Renters open and close this on a drone's pesticide tank many times a day, in wet gloves. Heights are from the neck's rim.

- Neck: 108 mm outside, 90 mm mouth, with a flat sealing land just round the mouth.
- Outside thread: three starts, 112 mm over the crests, 18 mm lead. Each start begins 12.2 mm below the rim and rises over 100°.
- A foam gasket, 86 x 106 x 3 mm, must stay with the part when it comes off and be pressed to 2 mm.
- Air must enter as liquid is pumped out: a duckbill valve snaps into an 8 mm hole in a 3 mm wall.
- A 4 mm cord keeps the part with its neck. The cord's swivel sits on the part's top, 44 mm off centre.
- Sloshing liquid, sprayed chemicals, sun, drops on concrete.
- Two on each tank, 8,000 a year.

Polypropylene resists the chemicals and survives drops. Plain grades turn brittle in the sun, so it must be a UV-stabilised one. Three short lugs, each 16° long, run under the neck's three threads instead of a full inside thread. With an 18 mm lead, the last 1 mm that presses the gasket takes 20° of turn.

Foam alone wouldn't stop the cap there. Closed, the lugs lie 8° to 24° from the threads' lower ends, so another 24°, with the gasket at 0.8 mm, would run them off and free the cap. The tank's designer is therefore asked for a stop under each thread's lower end: a rib as proud as the thread, over its first 8° and down to 16 mm below the rim. The lugs' leading ends meet these ribs just as the gasket reaches 2 mm. The model draws only the cap, which mustn't be used on a neck without them.

Full inside threads would have to be unscrewed from the mould. Here a window above each lug lets the tool reach it from the top, so the mould simply opens. The windows lie outside the neck's sealing land and so don't leak.

The skirt is 19 mm deep with 0.4 mm play over the thread crests. Twenty-four outside ribs give wet gloves a hold. Under the 3 mm top a ring of 88 mm diameter stretches the 86 mm gasket and keeps it in place. The valve's 8 mm hole sits 14 mm off centre, leaving the middle free for the mould's feed.

The cord's swivel is held by a 3.5 mm tapping screw. A plain top would give it only 3 mm to bite in, and the screw would pierce it above the gasket. So a boss stands there, 8 mm wide and 10 mm high, with a 2.6 mm hole 10 mm deep. That leaves the 3 mm top whole. The boss may leave a shallow sink mark above the gasket, which foam pressed by 1 mm fills. It also lifts the swivel by 10 mm, so the cord's designer is asked for 10 mm more cord.

The model, in build123d:

```python
"""Filler cap."""

import math
from build123d import *

DRAFT = 1.5
SHUT_OFF = 3  # the lean of the lug windows' sides, where cavity and core shut on each other
FILLER_D = 108
UP, DOWN = Vector(0, 0, 1), Vector(0, 0, -1)


def lean(height, angle=DRAFT):
    return abs(height) * math.tan(math.radians(angle))


def polar(r, angle):
    return r * math.cos(math.radians(angle)), r * math.sin(math.radians(angle))


def rect(x0, x1, y0, y1):
    return [(x0, y0), (x1, y0), (x1, y1), (x0, y1)]


def symmetric(half):
    """A whole outline from its right half, which is listed upward."""
    return [*half, *((-p[0], *p[1:]) for p in reversed(half))]


def inset(points, by):
    """An anticlockwise outline with every side moved inward."""
    corners, moved = [Vector(*p[:2]) for p in points], []
    for a, b, c in zip(corners[-1:] + corners, corners, corners[1:] + corners[:1]):
        n, m = UP.cross(b - a).normalized(), UP.cross(c - b).normalized()
        moved.append(tuple(b + (n + m) * (by / (1 + n.dot(m))))[:2])
    return moved


def rounded(points, radii, closed=True):
    """Lines through the points, with an arc of its radius at each corner."""
    points, corners = [Vector(p) for p in points], []
    for a, b, c, r in zip(points[-1:] + points, points, points[1:] + points[:1], radii):
        u, v = (a - b).normalized(), (c - b).normalized()
        half = math.radians(u.get_angle(v)) / 2
        corners.append((b + u * (r / math.tan(half)), b + (u + v).normalized() * (r / math.sin(half) - r), b + v * (r / math.tan(half))) if r else (b,))
    edges = []
    for k, corner in enumerate(corners if closed else corners[:-1]):
        if len(corner) > 1:
            edges.append(Edge.make_three_point_arc(*corner))
        onward = corners[(k + 1) % len(corners)][0]
        if (onward - corner[-1]).length > 1e-6:
            edges.append(Edge.make_line(corner[-1], onward))
    return Wire(edges)


def outline(points, r=0, holes=()):
    """A flat face; a third number in a point is that corner's own radius."""
    wire = lambda loop: rounded([p[:2] for p in loop], [p[2] if len(p) > 2 else r for p in loop])
    return Face(wire(points), [wire(hole) for hole in holes])


def slab(face, z0, z1, plane=Plane.XY):
    return Solid.extrude(plane.offset(z0) * face, plane.z_dir * (z1 - z0))


def prism(points, r, *levels):
    """A drafted body through levels of (height, inset)."""
    return Solid.make_loft([Pos(0, 0, z) * outline(inset(points, by), r).outer_wire() for z, by in levels], ruled=True)


def drafted(points, r, z0, z1, angle=DRAFT):
    """A body of that outline at z0, which narrows toward z1."""
    return prism(points, r, (z0, 0), (z1, lean(z1 - z0, angle)))


def peg(at, way, d, length, angle=0):
    """A cylinder, or a cone that narrows by that draft along its way."""
    plane = Plane(origin=at, z_dir=way)
    return Solid.make_cone(d / 2, d / 2 - lean(length, angle), length, plane) if angle else Solid.make_cylinder(d / 2, length, plane)


def pegs(spots, z0, z1, d, angle=0):
    return [peg((x, y, z0), UP if z1 > z0 else DOWN, d, abs(z1 - z0), angle) for x, y in spots]


def rib(a, b, root, tip, thick, angle=1):
    """A rib from a to b that is thick at its tip and grows toward its root."""
    a, b = Vector(*a), Vector(*b)
    side = UP.cross(b - a).normalized() * (thick / 2)
    return drafted([tuple(p)[:2] for p in (a - side, b - side, b + side, a + side)], 0, tip, root, -angle)


def half_section(points):
    """The (radius, height) section of a round piece."""
    return Plane.XZ * outline(points)


def ring_section(bore, d, z0, z1, edge=0):
    r0, r1 = bore / 2, d / 2
    return half_section([(r0, z0), (r1 - edge, z0), (r1, z0 + edge), (r1, z1 - edge), (r1 - edge, z1), (r0, z1)] if edge else rect(r0, r1, z0, z1))


def cut(*bodies):
    add(list(bodies), mode=Mode.SUBTRACT)


NECK_LIP = 9
NECK_LEAD = 18
THREAD_HIGH = 2
THREAD_Z = -12.2
THREAD_STARTS = (10, 130, 250)


def thread_ribs(crest, root, z, first, last):
    """A three-start thread between two angles; z is its height at angle 0."""
    section = half_section([(root, z - 2.3), (crest, z - 0.8), (crest, z + 0.8), (root, z + 2.3)]).outer_wire()
    turn = Solid.make_loft([Pos(0, 0, NECK_LEAD * a / 360) * Rot(0, 0, a) * section for a in range(first, last + 1, 4)])
    return [turn.rotate(Axis.Z, start) for start in THREAD_STARTS]


GASKET_T, CAP_SKIRT, CAP_PLAY, LUG_SPAN, LUG_Z, GASKET_SPIGOT = 2, 19, 0.4, (8, 24), THREAD_Z - 2.5, FILLER_D - 2 * NECK_LIP - 2
VENT_AT = (14, 0)
VENT_D = 8
CORD_AT, CORD_TOP = (26, -36), 13  # the boss for the cord's swivel


def cap_bore(d):
    return d / 2 + THREAD_HIGH + CAP_PLAY


def lug_windows(d):
    """The mould reaches the lugs through the top, outside the seal"""
    low = LUG_Z - GASKET_T + NECK_LEAD * sum(LUG_SPAN) / 720
    half, flare = polar(cap_bore(d), (LUG_SPAN[1] - LUG_SPAN[0]) / 2)[1] + 0.4, lean(4 - low, SHUT_OFF)
    section = half_section([(d / 2 + 0.3, low), (cap_bore(d) + 0.25, low), (cap_bore(d) + 0.45, 4), (d / 2 + 0.3 - flare, 4)])
    window = Solid.revolve(section.rotate(Axis.Z, -45), 90, Axis.Z) & slab(outline(symmetric([(half, low), (half + flare, 4)])), 0, d, Plane.YZ)
    return [window.solid().rotate(Axis.Z, start + sum(LUG_SPAN) / 2) for start in THREAD_STARTS]


def screw_cap(d, grips):
    """A cap whose three lugs run under a neck's threads; z = 0 is its ceiling."""
    r = cap_bore(d)
    revolve(half_section([(0, 0), (r, 0), (r + 0.2, -CAP_SKIRT), (r + 3.2, -CAP_SKIRT), (r + 2.9, 3, 2), (0, 3)]), Axis.Z)
    add([rib(polar(r + 1.5, a), polar(r + 3.9, a), -CAP_SKIRT, 0, 2, DRAFT) for a in range(0, 360, 360 // grips)])
    cut(*lug_windows(d))
    add(thread_ribs(d / 2 + CAP_PLAY, r + 1, LUG_Z - GASKET_T, *LUG_SPAN))


with BuildPart() as cap:
    screw_cap(FILLER_D, 24)
    revolve(ring_section(GASKET_SPIGOT - 4, GASKET_SPIGOT, -2.8, 0), Axis.Z)
    cut(*pegs([VENT_AT], -1, 4, VENT_D))
    # The swivel's boss, whose screw hole ends on the top
    add(pegs([CORD_AT], CORD_TOP, 2, 8, -DRAFT))
    cut(*pegs([CORD_AT], CORD_TOP, 3, 2.6, 0.5))

result = cap.part
```
